- Top fitting of a drop-out fuse holder: it closes onto the latch, takes the hook stick, and receives the fuse link.
- Datum: tube axis, at the edge where the tube enters; z into the tube, so the fitting's body lies at −z. The latch is toward +x.
- Tube: 30 outside, bonded in 38 deep and locked by two 4 mm cross pins, 28 long. Bore through to the link: 17.5.
- Cap: thread M30 x 1.5, 13 long. It presses the link's 25 mm button onto the fitting's end face.
- Contact pin: 12 diameter, brazed in at x = 29, z = −21, parallel to y, carrying 200 A.
- The latch leaves 15 between its fingers for whatever holds that pin, and a stop stands 12 beyond the pin's axis.
- Further out those fingers flare, leaving room for a body of up to 41 diameter round the tube's axis.
- Hook stick: clear eye of 22 or more on the side away from the latch; pull 150 N.
- Outdoors.

A ring, a lug and a threaded body pointing three ways would waste most of a bar, so this is an investment casting in aluminium bronze. The socket is cored and then bored, and the thread and pin seat are machined.

The body is 37 mm across, which leaves 3.3 mm of wall round the 30.3 mm socket and fits between the latch's flared fingers. Below it the neck carries the thread, with a 4 mm relief for the tool, and its end face is the button's seat.

The lug is 9 mm thick, 3 mm clear of each latch finger. It is rounded at 9.5 mm about the contact pin, so it stands 2.5 mm off the stop when closed. The pin's seat is 12.1 mm, a gap for the braze.

The pull ring has a 31 mm bore and a round 5.5 mm section, so the hook slides in from any angle. A 4.5 mm web ties it to the body. Small bosses carry the two cross pins tangentially past the tube. The lug also has a 10 mm eye.

The part in OpenSCAD (millimetres):

```openscad
// Cap ferrule.

$fn = 96;
eps = 0.01;

LATCH_ARM = -176;
ROD_D = 15;
PAD_T = 0.4 * ROD_D;
RING_T = 5.5;
TUBE_D = 30;
GLUE = 0.3;
BORE_D = 17.5;
// cap ferrule, about its mouth
MOUTH_Z = -132;
FERRULE_D = 37;
FERRULE_L = 44;
SOCKET = 38;
NECK_D = 30;
NECK_L = 17;
RELIEF_D = 27.6;
RELIEF_W = 4;
// for a hook stick
PULL_AT = [-44.5, 14];
PULL_BORE = 31;
LUG_X = 29;
LUG_T = 9;
LUG_R = 9.5;
EYE_D = 10;
LOCK_PINS = [[-15.5, -9.5], [-15.5, -27]];
LOCK_PIN_D = 4;
LOCK_PIN_L = 28;
LOCK_BOSS = 8;
PIN_SEAT = 12.1;
LATCH_Z = LATCH_ARM - PAD_T / 2;
PIN_Z = 26;

CONTACT_PIN_Z = LATCH_Z + PIN_Z - MOUTH_Z;
NECK_END = -FERRULE_L - NECK_L;
NECK_CHAMFER = 1;
EYE_FILLET = 1.4;
ROOT_FILLET = 0.9;

pull_r = (PULL_BORE + RING_T) / 2;
web_t = RING_T - 1;

function polar(start, length, angle) = start + length * [cos(angle), sin(angle)];

function unit(v) = v / norm(v);

// The arc of radius r that rounds corner b between a and c
function arc(a, b, c, r) =
    let (
        u = unit(a - b),
        v = unit(c - b),
        half = acos(u * v) / 2,
        centre = b + unit(u + v) * r / sin(half),
        first = b + u * r / tan(half) - centre,
        start = atan2(first.y, first.x),
        turn = (180 - 2 * half) * sign(cross(b - a, c - b)),
        steps = ceil($fn * abs(turn) / 360)
    )
    [for (i = [0 : steps]) polar(centre, r, start + turn * i / steps)];

// An outline from corners [x, y] or [x, y, radius]
module rounded(corners) {
    n = len(corners);
    flat = [for (c = corners) [c[0], c[1]]];
    polygon([
        for (i = [0 : n - 1])
            each len(corners[i]) == 3
                ? arc(flat[(i + n - 1) % n], flat[i], flat[(i + 1) % n], corners[i][2])
                : [flat[i]]
    ]);
}

// Two circles [x, y, radius] joined by their tangents
module egg(low, high) {
    hull()
        for (c = [low, high])
            translate([c[0], c[1]])
                circle(c[2]);
}

// Stands children on the XZ plane, their axis along y
module across(at = [0, 0]) {
    translate([at.x, 0, at.y])
        rotate([90, 0, 0])
            children();
}

module cross_hole(at, d) {
    across(at)
        cylinder(h = FERRULE_D + 2, d = d, center = true);
}

module web_profile() {
    difference() {
        rounded([
            [-TUBE_D / 2, -3],
            [-22, -3, 2.5],
            polar(PULL_AT, pull_r + 1.5, 5),
            PULL_AT,
            polar(PULL_AT, pull_r + 1.5, 275),
            [-36, -8, 6],
            [-TUBE_D / 2, -26]
        ]);
        translate(PULL_AT)
            circle(pull_r);
    }
}

module lug_profile() {
    egg([LUG_X, CONTACT_PIN_Z, LUG_R], [LUG_X, -1, LUG_R - 2]);
    rounded([
        [TUBE_D / 2, -1],
        [LUG_X, -1],
        [LUG_X, CONTACT_PIN_Z - LUG_R + 1],
        [23, CONTACT_PIN_Z - LUG_R, 3],
        [22, -SOCKET, 2],
        [TUBE_D / 2, -SOCKET]
    ]);
}

// A plate with the child's profile, filleted into the ferrule on the given side
module plate(t, side) {
    y = t / 2 + ROOT_FILLET;
    x = side * sqrt(pow(FERRULE_D / 2 + ROOT_FILLET, 2) - y * y);

    across()
        linear_extrude(t, center = true)
            children();
    intersection() {
        across()
            linear_extrude(FERRULE_D, center = true)
                children();
        translate([0, 0, -FERRULE_L])
            linear_extrude(FERRULE_L)
                difference() {
                    polygon([[0, 0], [x, -y], [x, y]]);
                    for (s = [-1, 1])
                        translate([x, s * y])
                            circle(ROOT_FILLET);
                }
    }
}

module eye_boss() {
    r = LUG_R + 0.5;
    h = LUG_T + 3;
    rotate_extrude()
        rounded([[0, -h / 2], [r, -h / 2, EYE_FILLET], [r, h / 2, EYE_FILLET], [0, h / 2]]);
}

module body() {
    rotate_extrude()
        polygon([
            [0, 0],
            [FERRULE_D / 2, 0],
            [FERRULE_D / 2, -FERRULE_L],
            [RELIEF_D / 2, -FERRULE_L],
            [RELIEF_D / 2, -FERRULE_L - RELIEF_W],
            [NECK_D / 2, -FERRULE_L - RELIEF_W],
            [NECK_D / 2, NECK_END + NECK_CHAMFER],
            [NECK_D / 2 - NECK_CHAMFER, NECK_END],
            [0, NECK_END]
        ]);
}

difference() {
    union() {
        // the web of the pull ring
        plate(web_t, -1)
            web_profile();
        across(PULL_AT)
            rotate_extrude()
                translate([pull_r, 0])
                    circle(d = RING_T);

        // lug, with the eye and the contact pin's seat
        plate(LUG_T, 1)
            lug_profile();
        across([LUG_X, -1])
            eye_boss();

        body();

        for (at = LOCK_PINS)
            across(at)
                cylinder(h = LOCK_PIN_L, d = LOCK_BOSS, center = true);
    }

    for (at = LOCK_PINS)
        cross_hole(at, LOCK_PIN_D);
    cross_hole([LUG_X, CONTACT_PIN_Z], PIN_SEAT);
    cross_hole([LUG_X, -1], EYE_D);

    translate([0, 0, -SOCKET])
        cylinder(h = SOCKET + eps, d = TUBE_D + GLUE);
    translate([0, 0, NECK_END - eps])
        cylinder(h = -NECK_END + 2 * eps, d = BORE_D);
}
```
